This lid closes a servo's gear room and carries the servo on its mounting plate. Origin: centre of the joint face, +y toward the output, z up, mm.

- Deck below: 65.8 × 30, with locating tongues 1 high, outer faces at x ±13.4 and y ±31.3; 2.5 mm screws rise at x ±11.7, y ±29.6 to z 7.2. Screw bosses with 1.6 mm pilots end at z 0, x ±12.1, y 9.3.
- Output bearing, 16 across: y 17.8, z 11.15 to 15.15, up to 1,400 N sideways. An 8 mm shaft passes upward; a horn turns above z 17.6.
- Two 5 mm axle bushes: y 0.68, flange from z 10.75; y −14.34, flange from z 11.15. Their axles end at z 14 and z 13.25.
- Stop pin, 3 mm, on a 9.5 mm radius, top at z 9.8: stop it 105° either side of +y against 620 N.
- Output gear, 26 across, top at z 6.9; a 24.6 mm wheel at y 0.68, top at z 10.6.
- Four mounting grommets, waist 5.4 × 4 long, 75 × 17.5 apart; lower lug face z 0.
- Dry, greased inside; 10,000 a year.

Seats, posts, stops and lugs in one piece at this volume call for injection moulding. PA6-GF30 gives the stiffness. The mould parts at the rim, so walls, posts and blocks draft 0.6° toward it. Walls of 1.5 mm leave 0.1 mm round the deck's tongues; the roof is 1.9 mm.

The bearing presses into a 15.96 mm seat, where 1,400 N over 16 × 4 mm is 22 MPa. An 11.4 mm relief keeps the shoulder off the inner ring. A low boss thickens the roof round the shaft hole from 0.95 to 1.55 mm and still stays 0.6 mm under the horn.

Each stop is a block grown from roof and side wall, ending 0.5 mm above the output gear. Its round seat fits the pin: 620 N over the 2.8 × 2.2 mm that touch is about 100 MPa, to be proved by test.

Posts 5.8 mm across take the lower screws in holes at least 8.2 mm deep. Struts beside the two upper screws carry their pull down to the deck. The lugs are 4 mm thick, with keyholes open to the ends for the grommets and a rib between them.

CAD program (FreeCAD, mm):

```python
"""Top cover. Its joint face, the brief's z 0, lies at z = Z_COVER (41) here; x and y are the same."""

import math
import FreeCAD as App
import Part
from FreeCAD import Vector

CASE_L, CASE_W, CASE_H = 65.8, 30, 57.4
CORNER_R, WALL, DRAFT = 1.2, 1.5, 0.6
LEAD_IN = 0.3
Z_DECK = 36.4
Z_COVER = 41
CASE_SCREW_X = 11.7
CASE_SCREW_Y = 29.6
CASE_SCREW_PILOT = 2.2
# module, count, shift
MOTOR_TEETH, FIRST_WHEEL_TEETH = (0.3, 16, 0.5), (0.3, 84, -0.5)
THIRD_WHEEL_TEETH = (0.5, 48, -0.45)
THIRD_PINION_TEETH, OUTPUT_TEETH = (0.6, 15, 0.3), (0.6, 42, -0.3)
TRAVEL = 105  # each way from neutral to the stops; pulses command 60 of it


def tip_d(t):
    module, count, shift = t
    return module * (count + 2 + 2 * shift)


def centres(a, b):
    return a[0] * (a[1] + b[1]) / 2


Y_OUTPUT = 17.8
CENTRE_SPARE = 0.02  # the moulds are tuned to hold the centres to 0.03, and the motor is pressed into its pilot; every mesh then keeps 0.02 of backlash and a contact ratio of 1.3
Y_CENTRE = Y_OUTPUT - centres(THIRD_PINION_TEETH, OUTPUT_TEETH) - CENTRE_SPARE
Y_MOTOR = Y_CENTRE - centres(MOTOR_TEETH, FIRST_WHEEL_TEETH) - CENTRE_SPARE
GEAR_ROOM = 0.25  # between tooth tips and plastic
SHOULDER = [(-CASE_L / 2, 49.8), (5, CASE_H), (11, CASE_H), (CASE_L / 2, 52.2)]  # y, z of the ledge along each side
HUMP = [(-32, 49.6), (-21, CASE_H), (25.2, CASE_H), (33.5, 51.6)]  # y, z of ramp, top and end bevel
HUMP_W, HUMP_LEAN, HUMP_BLEND, EDGE_BLEND = 26.4, 5, 1.5, 0.4
ROOF = 1.9
LABEL_W, LABEL_L, LABEL_R, LABEL_Y, LABEL_DEEP = 16, 19.2, 0.4, -5.1, 0.3
DIMPLE_D, DIMPLE_Y, DIMPLE_DEEP, DIMPLE_LEAN, PIP_D = 3.4, -3.7, 0.4, 60, 0.9
BOSS_D, BOSS_H, BOSS_LEAN, BOSS_HOLE = 13, 0.6, 15, 8.6
LUG_SPAN, LUG_W, LUG_T, LUG_R, SLOT_BLEND = 82.4, 29.6, 4, 0.8, 0.6
LUG_HOLES_X, LUG_HOLES_Y, LUG_HOLE_D, LUG_SLOT = 17.5, 75, 5.4, 3.2  # giant-servo pattern
RIB_W, RIB_H, RIB_L = 1.8, 2.4, 6.4
COVER_SCREW_X = 12.1
COVER_SCREW_Y = 9.3
COVER_SCREW_SEAT_D, COVER_SCREW_SEAT_DEEP, COVER_SCREW_HOLE = 3.9, 2.4, 2.3
STRUT_T, STRUT_PITCH = 1, 3.6  # a strut on each side of a cover screw carries its pull down to the deck
POST_D, POST_HOLES_DEEP = 5.8, (8.2, 10.2)  # at the motor end and at the output end
BEARING_BOSS_D, BUSH_BOSS_D, BUSH_SEAT_DEEP = 20, 8.5, 3.6
STOP_GAP, STOP_BLOCK_X, STOP_BLOCK_Y, SCREW_BOSS_D = 0.5, 5, 6.5, 6.3  # the two stop blocks, which end just over the output gear
STOP_SEAT_D, STOP_SEAT_DEEP = 3.06, 1.2
DECK_T, SUMP_DROP = 2.2, 1.5  # its middle is a sump that hangs into the sleeve, and leaves the train its height
Z_MOTOR = Z_DECK - SUMP_DROP  # the sump's underside, on which motor and potentiometer seat
Z_FLOOR = Z_MOTOR + DECK_T
STOP_PIN_D = 3
STOP_PIN_R = 9.5
PLASTIC_PRESS = 0.04
BUSH_D = 5
BUSH_FLANGE_T = 0.4
BEARING_D = 16
BEARING_W = 4
BEARING_RELIEF_D = 11.4
FIRST_COLLAR_L, FIRST_FACE = 1.5, 3.2
SECOND_FACE = 4.1
THIRD_COLLAR_L, THIRD_FACE = 3, 6.3
EDGE = 0.2
GEAR_GAP, FILM, AXLE_FLOAT = 0.7, 0.05, 0.25
Z_FIRST = Z_FLOOR + BUSH_FLANGE_T + FILM
Z_THIRD = Z_FIRST + FIRST_COLLAR_L + FIRST_FACE + FILM + THIRD_FACE + THIRD_COLLAR_L  # the third gear hangs pinion down from its level
Z_GEAR_TOP = Z_THIRD - THIRD_COLLAR_L - GEAR_GAP  # of the output gear and of the second wheel
Z_COVER_BUSH = Z_THIRD + AXLE_FLOAT - 2 * FILM
Z_TOWER_BUSH = Z_GEAR_TOP + SECOND_FACE + AXLE_FLOAT - 2 * FILM  # it stands higher than the centre one, since the third wheel's teeth pass under its flange
COVER_BUSHES = [(Y_CENTRE, Z_COVER_BUSH), (Y_MOTOR, Z_TOWER_BUSH)]
Z_UPPER_BEARING = Z_COVER_BUSH + BUSH_FLANGE_T
Z_STOP = Z_GEAR_TOP + STOP_GAP
CORNERS = [(sx * CASE_SCREW_X, sy * CASE_SCREW_Y) for sx in (-1, 1) for sy in (-1, 1)]
COVER_SCREWS = [(-COVER_SCREW_X, COVER_SCREW_Y), (COVER_SCREW_X, COVER_SCREW_Y)]


def polar(radius, degrees):
    return radius * math.cos(math.radians(degrees)), radius * math.sin(math.radians(degrees))


def pin(d, z0, z1, at=(0, 0), draft=0):
    """A round post or core pin that is d across at z0 and narrows by its draft toward z1."""
    base, way, height = Vector(at[0], at[1], z0), Vector(0, 0, z1 - z0), abs(z1 - z0)
    if draft:
        return Part.makeCone(d / 2, d / 2 - height * math.tan(math.radians(draft)), height, base, way)
    return Part.makeCylinder(d / 2, height, base, way)


def lead_in(d, z, way, at=(0, 0), size=LEAD_IN):
    """The chamfer at the mouth of a hole that runs from z up (way 1) or down (-1)."""
    return Part.makeCone(d / 2 + size, d / 2 - size, 2 * size, Vector(at[0], at[1], z), Vector(0, 0, way))


def rounded_rectangle(w, l, r, z, y=0):
    """A wire w by l with corners of radius r, centred on (0, y)."""
    a, b = w / 2 - r, l / 2 - r
    arcs = [
        Part.makeCircle(r, Vector(cx, y + cy, z), Vector(0, 0, 1), 90 * i, 90 * i + 90)
        for i, (cx, cy) in enumerate([(a, b), (-a, b), (-a, -b), (a, -b)])
    ]
    edges = []
    for i in range(4):
        edges += [Part.makeLine(arcs[i - 1].Vertexes[-1].Point, arcs[i].Vertexes[0].Point), arcs[i]]
    return Part.Wire(edges)


def rounded_prism(w, l, r, z0, z1):
    """A rounded rectangle that narrows by the draft from z0 to z1."""
    d = (z1 - z0) * math.tan(math.radians(DRAFT))
    return Part.makeLoft([rounded_rectangle(w, l, r, z0), rounded_rectangle(w - 2 * d, l - 2 * d, r - d, z1)], True, True)


def widening_box(x0, x1, y0, y1, z0, z1):
    """A box that widens by the draft from z0 to z1."""
    wires = []
    for z in (z0, z1):
        d = (z - z0) * math.tan(math.radians(DRAFT))
        corners = [(x0 - d, y0 - d), (x1 + d, y0 - d), (x1 + d, y1 + d), (x0 - d, y1 + d), (x0 - d, y0 - d)]
        wires.append(Part.makePolygon([Vector(x, y, z) for x, y in corners]))
    return Part.makeLoft(wires, True, True)


def case_prism(z0, z1, inset=0):
    """The case's plan, drawn in by inset and drafted from z0 toward z1."""
    return rounded_prism(CASE_W - 2 * inset, CASE_L - 2 * inset, max(CORNER_R - inset, 0.6), z0, z1)


def under(profile, drop=0):
    """All that lies beneath a side profile of (y, z), lowered by drop."""
    points = [(y, z - drop) for y, z in profile]
    outline = [(points[0][0], Z_COVER - 1), (points[-1][0], Z_COVER - 1)] + points[::-1]
    outline.append(outline[0])
    face = Part.Face(Part.makePolygon([Vector(-CASE_W, y, z) for y, z in outline]))
    return face.extrude(Vector(2 * CASE_W, 0, 0))


def hump(inside=False):
    """The raised middle of the top cover, or the room in it."""
    top = CASE_H - ROOF * inside
    half_w, foot = HUMP_W / 2 - WALL * inside, Z_COVER + 4
    spread = (top - foot) * math.tan(math.radians(HUMP_LEAN))
    outline = [(-half_w - spread, foot), (half_w + spread, foot), (half_w, top), (-half_w, top), (-half_w - spread, foot)]
    face = Part.Face(Part.makePolygon([Vector(x, -CASE_L, z) for x, z in outline]))
    body = face.extrude(Vector(0, 2 * CASE_L, 0)).common(under(HUMP, ROOF * inside)).removeSplitter()
    if not inside:
        # the sloping edges beside the ramp and the end bevel
        body = body.makeFillet(HUMP_BLEND, [e for e in body.Edges if e.BoundBox.YLength > 1 and e.BoundBox.ZLength > 1])
    return body


def cover_skin():
    prism = case_prism(Z_COVER, CASE_H + 1)
    skin = under(SHOULDER).common(prism).removeSplitter()
    rim = [
        e for e in skin.Edges
        if e.CenterOfMass.z > SHOULDER[0][1] - 1
        and max(abs(e.CenterOfMass.x) - CASE_W / 2, abs(e.CenterOfMass.y) - CASE_L / 2) > -1
    ]
    skin = skin.makeFillet(EDGE_BLEND, rim)
    return skin.fuse(hump().common(prism)).removeSplitter()


def lugs():
    """The plate whose ends are the mounting lugs, each with two keyholes."""
    top = Z_COVER + LUG_T
    plate = rounded_prism(LUG_W, LUG_SPAN, LUG_R, Z_COVER, top)
    slot_l = LUG_SPAN - LUG_HOLES_Y
    holes, slots = [], []
    for sx in (-1, 1):
        for sy in (-1, 1):
            x, y = sx * LUG_HOLES_X / 2, sy * LUG_SPAN / 2
            holes.append(pin(LUG_HOLE_D, Z_COVER, top, (x, sy * LUG_HOLES_Y / 2), -DRAFT))
            slots.append(widening_box(x - LUG_SLOT / 2, x + LUG_SLOT / 2, y - slot_l / 2, y + slot_l / 2, Z_COVER, top))
    plate = plate.cut(holes).cut(slots).removeSplitter()
    upright = [e for e in plate.Edges if e.BoundBox.ZLength > LUG_T / 2 and abs(e.CenterOfMass.y) > LUG_HOLES_Y / 2 + 1]
    plate = plate.makeFillet(SLOT_BLEND, [e for e in upright if abs(abs(e.CenterOfMass.x) - LUG_HOLES_X / 2) < LUG_SLOT])
    return plate.makeFillet(EDGE_BLEND, [e for e in plate.Edges if e.CenterOfMass.z > top - 0.001])


def cover_room():
    """The gear room of the top cover, less the posts, bosses and stop blocks that stand in it."""
    stop_normal = Vector(*polar(1, -TRAVEL), math.tan(math.radians(DRAFT))).normalize()
    stop_face = Vector(0, Y_OUTPUT, Z_STOP) + stop_normal * (STOP_PIN_D / 2 - STOP_SEAT_DEEP)
    stop_x, stop_y = polar(STOP_PIN_R, 90 - TRAVEL)
    block = widening_box(STOP_BLOCK_X, CASE_W / 2, STOP_BLOCK_Y, Y_OUTPUT, Z_STOP, CASE_H)
    block = block.common(Part.makeCylinder(CASE_L, CASE_L, stop_face, stop_normal))
    block = block.cut(pin(tip_d(THIRD_WHEEL_TEETH) + 2 * GEAR_ROOM, Z_STOP, CASE_H, (0, Y_CENTRE), DRAFT))
    block = block.fuse(pin(SCREW_BOSS_D, Z_COVER_BUSH + BUSH_FLANGE_T, CASE_H, COVER_SCREWS[1], -DRAFT))
    block = block.cut(pin(BEARING_D + 2 * EDGE + 0.1, Z_STOP, Z_UPPER_BEARING, (0, Y_OUTPUT), DRAFT))
    block = block.cut(pin(STOP_SEAT_D, Z_STOP, Z_UPPER_BEARING, (stop_x, Y_OUTPUT + stop_y), DRAFT))
    struts = []
    for side in (-1, 1):
        y = COVER_SCREW_Y + side * STRUT_PITCH / 2
        struts.append(widening_box(COVER_SCREW_X, CASE_W / 2, y - STRUT_T / 2, y + STRUT_T / 2, Z_COVER, Z_STOP))
    block = block.fuse(struts).removeSplitter()

    room = under(SHOULDER, ROOF).fuse(hump(inside=True)).removeSplitter()
    room = room.common(case_prism(Z_COVER, CASE_H, WALL))
    room = room.cut(block).cut(block.mirror(Vector(0, 0, 0), Vector(1, 0, 0)))
    room = room.cut([pin(POST_D, Z_COVER, CASE_H, at, -DRAFT) for at in CORNERS])
    room = room.cut(pin(BEARING_BOSS_D, Z_UPPER_BEARING, CASE_H, (0, Y_OUTPUT), -DRAFT))
    room = room.cut([pin(BUSH_BOSS_D, z + BUSH_FLANGE_T, CASE_H, (0, y), -DRAFT) for y, z in COVER_BUSHES])
    return room.removeSplitter()


lug_top, output = Z_COVER + LUG_T, (0, Y_OUTPUT)
seat_top = Z_UPPER_BEARING + BEARING_W
cover = cover_skin()

# mounting lugs with a rib each
cover = cover.fuse(lugs()).removeSplitter()
rib_outline = [
    (CASE_L / 2 - 1, lug_top),
    (CASE_L / 2 + RIB_L, lug_top),
    (CASE_L / 2 - 1, lug_top + RIB_H * (RIB_L + 1) / RIB_L),
    (CASE_L / 2 - 1, lug_top),
]
rib = Part.Face(Part.makePolygon([Vector(-RIB_W / 2, y, z) for y, z in rib_outline])).extrude(Vector(RIB_W, 0, 0))
cover = cover.fuse([rib, rib.mirror(Vector(0, 0, 0), Vector(0, 1, 0))]).removeSplitter()

# output boss and label recess
boss = pin(BOSS_D, CASE_H, CASE_H + BOSS_H, output, BOSS_LEAN)
boss = boss.makeFillet(EDGE_BLEND, [e for e in boss.Edges if e.CenterOfMass.z > CASE_H + BOSS_H - 0.001])
cover = cover.fuse(boss).removeSplitter()
label = Part.Face(rounded_rectangle(LABEL_W, LABEL_L, LABEL_R, CASE_H, LABEL_Y))
cover = cover.cut(label.extrude(Vector(0, 0, -LABEL_DEEP)))
cover = cover.cut(pin(DIMPLE_D, CASE_H - LABEL_DEEP, CASE_H - LABEL_DEEP - DIMPLE_DEEP, (0, DIMPLE_Y), DIMPLE_LEAN))
cover = cover.fuse(pin(PIP_D, CASE_H - LABEL_DEEP - DIMPLE_DEEP, CASE_H - LABEL_DEEP - 0.1, (0, DIMPLE_Y), BOSS_LEAN))
cover = cover.removeSplitter().cut(cover_room())

# bearing seat, with a shoulder for the outer ring only
cover = cover.cut(pin(BEARING_D - PLASTIC_PRESS, Z_UPPER_BEARING, seat_top, output))
cover = cover.cut(lead_in(BEARING_D - PLASTIC_PRESS, Z_UPPER_BEARING, 1, output, EDGE))
cover = cover.cut(pin(BEARING_RELIEF_D, seat_top, seat_top + LEAD_IN, output))
cover = cover.cut(pin(BOSS_HOLE, seat_top, CASE_H + BOSS_H, output))
cover = cover.cut([pin(BUSH_D, z, Z_COVER_BUSH + BUSH_SEAT_DEEP, (0, y)) for y, z in COVER_BUSHES])
for at in CORNERS:
    cover = cover.cut(pin(CASE_SCREW_PILOT, Z_COVER, Z_COVER + POST_HOLES_DEEP[at[1] > 0], at, DRAFT))
    cover = cover.cut(lead_in(CASE_SCREW_PILOT, Z_COVER, 1, at))
for at in COVER_SCREWS:
    cover = cover.cut(pin(COVER_SCREW_SEAT_D, CASE_H, CASE_H - COVER_SCREW_SEAT_DEEP, at))
    cover = cover.cut(pin(COVER_SCREW_HOLE, Z_STOP, CASE_H, at))

result = cover.removeSplitter()
Part.show(result)
```
